- Holds the steered knuckle of a front wheel on a 160 kg greenhouse cart; 40 a year.
- Datum: the kingpin's axis at the height of the wheel's axle, x outward.
- Kingpin: an upright M12 bolt. It clamps a rigid stack of bearing rings and spacer, from −42 to +44 mm in height, with a 1 mm shim at each end.
- The knuckle's steering arm lies between +34 and +44 mm in height. At full lock it swings inward until its rounded end, of 10 mm radius, is at x = −62 and 43 mm to the side. It tapers from 32 mm wide at the pin to 20 mm.
- Frame: a 40 mm square steel tube that ends at x = −64, between −49 and −9 mm in height. Two upright props stand on it.
- Load: 1,200 N upward at the tyre, 60 mm outside the pin, when a wheel hits a joint in the floor.
- Wet floor, spray from the tyre.

A U folded from one strip of 6 mm S235 needs no welds between its arms, and its back welds to the frame's tube. The opening is 88 mm, which is the 86 mm stack and two shims, so tightening the bolt doesn't bend the arms.

That clamped stack also ties the arms together, so they share the load like a frame. Each bends with 600 N × 29 mm = 17 N·m, which is about 90 MPa beside the pin's hole. One arm alone would pass its yield point.

The weld to the tube isn't sound as drawn, with the tube cut off square. The back is flat only down to −37 mm and then rounds away at a radius of 12 mm, so a square end's lower wall, 2.5 mm thick, misses it by 5 to 12 mm, just where the load's 1,200 N × 124 mm = 149 N·m pulls hardest. The frame's designer is therefore asked to cut the tube's end to that round, with its lower wall 4.5 mm longer, to x = −59.5. No clevis is welded to a tube without that cut.

The strip is 44 mm wide. At full lock the steering arm passes the inner bend with about 2 mm to spare; a 50 mm strip would touch it.

Folding moves holes, so both 12.1 mm kingpin holes are reamed in line afterwards. The piece is tumbled, and coated with the frame; the holes and the shims' seats are masked, since paint would take up the bolt's 0.1 mm of play and narrow the opening. The bare steel there is greased when the bolt goes in, against the tyre's spray.

CAD program (build123d, mm):

```python
"""Clevis."""

import math
from functools import cache
from build123d import *

KNUCKLE_LOW = -42
KNUCKLE_HIGH = 44
CLEVIS_T = 6
CLEVIS_REACH = 58
Z = Vector(0, 0, 1)


def both(value):
    return -value, value


def posts(points, way, d, length, mode=Mode.ADD):
    add([Solid.make_cylinder(d / 2, length, Plane(origin=p, z_dir=way)) for p in points], mode=mode)


def holes(points, way, d, depth):
    posts(points, way, d, depth, Mode.SUBTRACT)


def folded(facets, t, out):
    """Sheet metal, t thick, from the polygons of one of its faces; the metal lies toward out from the first.
    Each further facet is bent off the earlier one with which it shares an edge, at an inner radius of t."""
    rims, faces, folds = [], [], []
    edges = lambda rim: list(zip(rim, rim[1:] + rim[:1]))
    normal = lambda rim: sum((a.cross(b) for a, b in edges(rim)), Vector()).normalized()
    for facet in facets:
        rim = [Vector(p) for p in facet]
        if rims:
            parent, a, b = next((k, a, b) for k, old in enumerate(rims) for a, b in edges(old) if {(a, b), (b, a)} & set(edges(rim)))
            folds.append((parent, len(rims), a, b))
        rims.append(rim[::-1] if ((a, b) in edges(rim) if rims else normal(rim).dot(out) < 0) else rim)
        faces.append(Face(Wire.make_polygon(rims[-1])))
    bends = []
    for parent, child, a, b in folds:
        along, n, m = (b - a).normalized(), normal(rims[parent]), normal(rims[child])
        angle, convex = n.get_angle(m), along.cross(m).dot(n) < 0
        back = (t if convex else 2 * t) * math.tan(math.radians(angle / 2))
        starts = {parent: a + n.cross(along) * back, child: a + along.cross(m) * back}
        for k, start in starts.items():
            lo, hi = a - along * 2 * t, b + along * 2 * t
            faces[k] = faces[k].cut(Face(Wire.make_polygon([lo - (start - a), hi - (start - a), hi + (start - a), lo + (start - a)]))).face()
        bends.append((starts, along, n, m, angle, convex))
    solids = [Solid.extrude(face, normal(rim) * t) for face, rim in zip(faces, rims)]
    for starts, along, n, m, angle, convex in bends:
        spans = [[(Vector(v) - s).dot(along) for v in faces[k].vertices() if (Vector(v) - s).cross(along).length < 1e-4] for k, s in starts.items()]
        lo, hi = (next(iter(starts.values())) + along * s for s in (max(map(min, spans)), min(map(max, spans))))
        solids.append(Solid.revolve(Face(Wire.make_polygon([lo, hi, hi + n * t, lo + n * t])), angle, Axis(lo + n * (-t if convex else 2 * t), n.cross(m))))
    return solids[0].fuse(*solids[1:], tol=1e-4)


def strip(profile, ys):
    """The facets of a profile of (x, z) points that is drawn out from one y to another."""
    return [[(a[0], ys[0], a[1]), (a[0], ys[1], a[1]), (b[0], ys[1], b[1]), (b[0], ys[0], b[1])] for a, b in zip(profile, profile[1:])]


CLEVIS_PLAY = 1


@cache
def make_clevis():
    """Drawn about the kingpin at axle height, x outward."""
    low, high = KNUCKLE_LOW - CLEVIS_PLAY, KNUCKLE_HIGH + CLEVIS_PLAY
    with BuildPart() as p:
        add(folded(strip([(16, high), (-CLEVIS_REACH, high), (-CLEVIS_REACH, low), (16, low)], both(22)), CLEVIS_T, Z))
        holes([(0, 0, high + CLEVIS_T)], -Z, 12.1, 120)
    return p.part


result = make_clevis()
```
